Two of these levers, joined by a handle bar, hold a cleanroom door shut. Lifting the bar turns them 60° and frees the door.

Datum: the pivot axis; x toward the catch.
- The pivot's shoulder is 11.9 mm in diameter. Between its head and a washer there is 5.65 mm, and the end play should be about 0.15 mm.
- The handle bar turns on an identical shoulder at x = -72 mm.
- A pressed-in plastic glide bears on the catch at x = 23 mm. Its shank is 4.08 mm in diameter and 5 mm long.
- The catch leaves 8 mm above the lever's centre line.
- A stop 12 mm below the centre line carries the resting lever from x = -37 to -25 mm. A second stop, at 60°, meets the nose 5 mm from its centre line.
- A tug on the latched door puts 150 N outward on the bar's pivot and 220 N inward on the glide.
- Hands and alcohol touch it daily.

800 a year.

The load bends the lever across its thickness, and the thickness is held by the pivots. So the part is a flat plate whose width gives the strength. I laser-cut it from 6 mm S355 and grind both faces to 5.5 mm, because rolled plate varies too much for 0.15 mm of end play. It is then polished and chromed. Grinding leaves the edges of both faces sharp, which could cut hands and gloves, so the outer ones are rounded to 0.5 mm after it, before the polish.

Round the main pivot the plate is 24 mm wide, which also puts its lower edge on the resting stop. Even if the full moment reached the bore, the 12 mm of metal beside it would see 180 MPa (150 x 72 / 60.5), half the steel's yield strength. The bar's eye has a 10 mm radius.

The nose is 10 mm wide, so it clears the catch by 3 mm and meets the second stop. It ends at x = 32 mm, beyond the 4 mm glide hole. Both pivot holes are reamed to 12 mm. The glide hole is reamed too, to 4 mm, because a laser-cut one can vary by more than the 0.08 mm that grips the shank. A tail runs on 28 mm past the centre of the bar's eye.

The model, in FreeCAD:

```python
"""Latch lever."""

import math

import FreeCAD as App
import Part
from FreeCAD import Vector

HUB, NOSE, NOSE_L, SHANK_L, ARM, TAIL_L = 12, 5, 32, 40, 72, 100
BOSS = 10  # round the eye behind the bar
LEVER_T = 5.5
PIVOT_BORE = 12
GLIDE_X = 23
GLIDE_HOLE = 4
EDGE_R = 0.5  # outer edges of both faces, for hands and gloves


def on_circle(x, radius, angle, side):
    a = math.radians(angle)
    return Vector(x + radius * math.cos(a), side * radius * math.sin(a), 0)


def flank(side):
    """One long side of the lever, from nose to tail; side is 1 or -1."""
    nose = Vector(NOSE_L, side * NOSE, 0)
    hub_start = Vector(math.sqrt(HUB**2 - NOSE**2), side * NOSE, 0)
    hub_end = Vector(0, side * HUB, 0)
    shank = Vector(-SHANK_L, side * HUB, 0)
    # the taper is a shallow arc, tangent to the shank and the boss, so that the edge rounding runs on without a kink
    taper_r = ((ARM - SHANK_L)**2 + HUB**2 - BOSS**2) / (2 * (HUB - BOSS))
    turn = math.asin((ARM - SHANK_L) / (taper_r - BOSS))
    taper_mid, boss_start = [
        Vector(-SHANK_L - taper_r * math.sin(a), side * (HUB - taper_r + taper_r * math.cos(a)), 0)
        for a in (turn / 2, turn)
    ]
    boss_end = Vector(-ARM - math.sqrt(BOSS**2 - NOSE**2), side * NOSE, 0)
    tail = Vector(-TAIL_L, side * NOSE, 0)
    return [
        Part.LineSegment(nose, hub_start).toShape(),
        Part.Arc(hub_start, on_circle(0, HUB, 60, side), hub_end).toShape(),
        Part.LineSegment(hub_end, shank).toShape(),
        Part.Arc(shank, taper_mid, boss_start).toShape(),
        Part.Arc(boss_start, on_circle(-ARM, BOSS, 120, side), boss_end).toShape(),
        Part.LineSegment(boss_end, tail).toShape(),
    ]


t = LEVER_T

tail_end = Part.LineSegment(Vector(-TAIL_L, NOSE, 0), Vector(-TAIL_L, -NOSE, 0)).toShape()
nose_end = Part.LineSegment(Vector(NOSE_L, -NOSE, 0), Vector(NOSE_L, NOSE, 0)).toShape()
plan = Part.Wire(flank(1) + [tail_end] + flank(-1)[::-1] + [nose_end])
lever = Part.Face(plan).extrude(Vector(0, 0, t))

# upright edges at the corners of the nose and the tail, and where these meet the hub and the boss
corners = [
    e for e in lever.Edges
    if e.BoundBox.ZLength > t / 2 and abs(abs(e.CenterOfMass.y) - NOSE) < 1e-4
]
lever = lever.makeFillet(3, corners)

# outer edges of both faces; the holes are cut later and keep theirs
rims = [e for e in lever.Edges if e.BoundBox.ZLength < t / 2]
lever = lever.makeFillet(EDGE_R, rims)

for x, d in [(0, PIVOT_BORE), (-ARM, PIVOT_BORE), (GLIDE_X, GLIDE_HOLE)]:
    lever = lever.cut(Part.makeCylinder(d / 2, t + 2, Vector(x, 0, -1)))

result = lever
Part.show(result)
```
